The rear wall of a drone's cargo box. Parcels go in through it, and the release that holds up the box's floor door hangs on its outside.

Datum: middle of the lower edge, seen from inside the box, x to the right.
- The wall covers the 237 mm between the side walls, which end at its inner face, and 256 mm from door to roof.
- Corner angles inside, 12 mm wide, have M3 threads at x = ±110.5, 16, 129 and 242 mm up. The roof's angle has them at x = 0 and ±85, 248 mm up.
- A hatch hinges about x = 100.5; its hinges screw into the right angle 64, 84, 189 and 209 mm up. Its bolt's keep screws into the left one at 142 and 162 mm.
- The release takes M3 screws at x = -44 and 25, 7 and 21 mm up. A hard landing pulls it down with 385 N.
- Parcels are 180 mm wide and 160 mm high, and must not snag inside.
- 150 a year, cheaply.

I start with the opening. The hinge line allows 101 mm either side of the middle, so it is 202 mm wide and 200 mm high, with 10 mm corners. That gives a 180 × 160 mm parcel 11 mm a side. It also keeps 5.5 mm clear of the corner angles.

The opening's lower edge is 36 mm up, and the strip below it carries the release. As a beam on edge, less its screw holes, it sees about 33 MPa at 385 N, plus twist from the release's overhang.

Thickness follows from the release's screws. Their heads must lie flush inside, where parcels slide, and an M3 countersink is 1.7 mm deep. A 1.5 mm wall could not hold it; 2.5 mm leaves 0.8 mm under the head.

The hinges and keep screw into the corner angles, so the wall needs only plain 3.4 mm holes for them. Flat phenolic laminate, drilled and routed, is the cheap way to make it.

The model, in CadQuery:

```python
"""Box back."""

import cadquery as cq

CLEAR = {2.2: 2.6, 2.5: 2.9, 3: 3.4, 4: 4.5, 5: 5.5}
SUNK_D = 6.8
SIDES = (1, -1)
HANG_Z = 455
FLAP_T = 2.5
FLAP_GAP = 1
FITTING_HOLE = 10
BOX_W = 240
BOX_Z = 193
SKIN = 1.5
LID_T = 3
BOX_X = BOX_W / 2 - SKIN
BOX_TOP = HANG_Z - LID_T
ANGLE_LINE = 8
EDGE_SCREWS = (-85, 0, 85)
CORNER_SCREWS = (212, 325, 438)
LOADING_Z, LOADING, LOADING_HINGES, LOADING_BOLT = 332, (202, 200, 10), (270, 395), 348  # the load goes in through the back
LOADING_HALF = (LOADING[0] - FLAP_GAP) / 2
DOOR_TOP = BOX_Z + LID_T
KEEPER = (26, 16, 10)
HOOK_DROP = 22
HOOK_Z = BOX_Z - KEEPER[2] / 2 + HOOK_DROP
RELEASE_ROOM = (-33, 14)
RELEASE_SCREWS = [(x, HOOK_Z + z) for x in (RELEASE_ROOM[0] - 11, RELEASE_ROOM[1] + 11) for z in (-7, 7)]


def sunk_holes(body, points):
    """Takes an ISO 10642 M3 screw."""
    return body.faces(">Z").workplane(origin=(0, 0, 0)).pushPoints(points).cskHole(CLEAR[3], SUNK_D, 90)


def fitting_screws(half, hinges, bolt, side):
    """On a flap (side -1) or its frame (side 1): the hinges are at x = -half, the bolt at x = half."""
    return [(s * (half + side * FITTING_HOLE), y + e * FITTING_HOLE) for s, heights in ((-1, hinges), (1, [bolt])) for y in heights for e in SIDES]


LOADING_FITTINGS = (LOADING_HALF, LOADING_HINGES, LOADING_BOLT)


def panel(half, low, high, thickness, screws):
    """A flat panel from y = low to high, with its screw holes."""
    return (
        cq.Workplane("XY")
        .center(0, (low + high) / 2)
        .rect(2 * half, high - low)
        .extrude(thickness)
        .edges("|Z")
        .fillet(1.5)
        .faces(">Z")
        .workplane(origin=(0, 0, 0))
        .pushPoints(screws)
        .hole(CLEAR[3])
    )


def wall_screws(half):
    return [(s * (half - ANGLE_LINE), z) for s in SIDES for z in CORNER_SCREWS] + [(u, BOX_TOP - ANGLE_LINE) for u in EDGE_SCREWS]


def make_box_back():
    """Lies with its inner face up. The wall's lower edge is at y = 196, so a height above that edge is y - 196."""
    back = panel(BOX_X, DOOR_TOP, BOX_TOP, FLAP_T, wall_screws(BOX_X) + [(-x, z) for x, z in fitting_screws(*LOADING_FITTINGS, 1)])
    width, height, radius = LOADING
    opening = (
        cq.Workplane("XY")
        .center(0, LOADING_Z)
        .rect(width, height)
        .extrude(FLAP_T)
        .edges("|Z")
        .fillet(radius)
    )
    return sunk_holes(back.cut(opening), RELEASE_SCREWS)


result = make_box_back()
```
